A knob on the outer side of a ladder's hinge works a lock plate on the inner side. The shaft connects them through the hinge's hollow pivot. Distances are along its axis from the hinge's middle plane.

- Pivot: bore 10.15 mm, from 15.0 mm outboard to 10.8 mm inboard. The shaft slides 12.5 mm in it and turns 7 degrees.
- Knob: die-cast zinc, with its hub from 27.5 to 32.5 mm outboard. It must never turn or pull off.
- Lock plate: 2.5 mm steel with its outboard face at 11.3 mm inboard. It goes on after the shaft is through the pivot, must follow the knob's turn without slip, and must come off for repair. Its hole is cut to suit.
- A hand may press the knob with 70 N, 36 mm off centre.
- Spring pull up to 37 N; rain and grit.
- 40,000 a year.

The pivot's bore sets a 10 mm body. Pressed off centre, it bends with 70 x 36 = 2,520 N·mm, only 26 MPa, so soft C10C steel will do. That suits cold heading, which forms both ends without waste; the shaft is then drilled, tapped and zinc plated.

The outboard end is a hexagon head, 12 mm across flats and 2.2 mm thick. The knob is cast round it: the flats stop it turning, and the head's underside stops it pulling off. The head ends at 31.1 mm, which leaves 1.4 mm of zinc over it.

The inboard end has to pass the bore, so it steps down to an 8 mm hexagon. The shoulder at 11.3 mm seats the plate and the flats turn it. The hexagon is 2.3 mm long, 0.2 mm less than the plate's thickness, so a screw in the M5 thread clamps the plate itself. The thread is 12 mm deep, enough for a 10 mm screw.

The part in CadQuery (millimetres):

```python
"""Shaft. The knob is cast round its head, and the carrier screwed on its tenon."""

import math

import cadquery as cq

SCREW_D = 5
SCREW_PITCH = 0.8
SHEET = 2.5
GAP = 0.2
SEAM = 0.1
DISH_DEEP = 2.5
BLADE_Z = SEAM + SHEET
FORK_Z = BLADE_Z + GAP + SHEET
CARRIER_H = 6
CARRIER_Z = FORK_Z + DISH_DEEP + CARRIER_H
KNOB_Z = 33
HUB_Z = KNOB_Z - 5.5
SHAFT_D, SHAFT_TENON, SHAFT_HEAD, SHAFT_HEAD_H, SHAFT_END, SHAFT_TAP = 10, 8, 12, 2.2, HUB_Z + 3.6, 12  # tenon and head are hexagons


def turned(*points):
    """A round piece from its half section, (radius, z)."""
    return cq.Workplane("XZ").polyline(points).close().revolve(360, (0, 0, 0), (0, 1, 0))


def hexagon(across, z):
    return cq.Workplane("XY", origin=(0, 0, z)).polygon(6, across / math.cos(math.pi / 6))


UNDER_CARRIER = CARRIER_Z - SHEET
SHAFT_TOP = CARRIER_Z - 0.2  # short of the carrier's face, so that the screw clamps it


def shaft_body():
    head = hexagon(SHAFT_HEAD, -SHAFT_END).extrude(SHAFT_HEAD_H)
    rod = cq.Workplane("XY", origin=(0, 0, -SHAFT_END)).circle(SHAFT_D / 2).extrude(SHAFT_END + UNDER_CARRIER)
    tenon = hexagon(SHAFT_TENON, UNDER_CARRIER).extrude(SHAFT_TOP - UNDER_CARRIER)
    return head.union(rod).union(tenon)


floor, core = SHAFT_TOP - SHAFT_TAP, (SCREW_D - SCREW_PITCH) / 2
result = shaft_body().cut(
    turned((0, SHAFT_TOP), (SCREW_D / 2, SHAFT_TOP), (SCREW_D / 2, floor), (core, floor), (core, floor - 3), (0, floor - 3 - 0.6 * core))
)
```
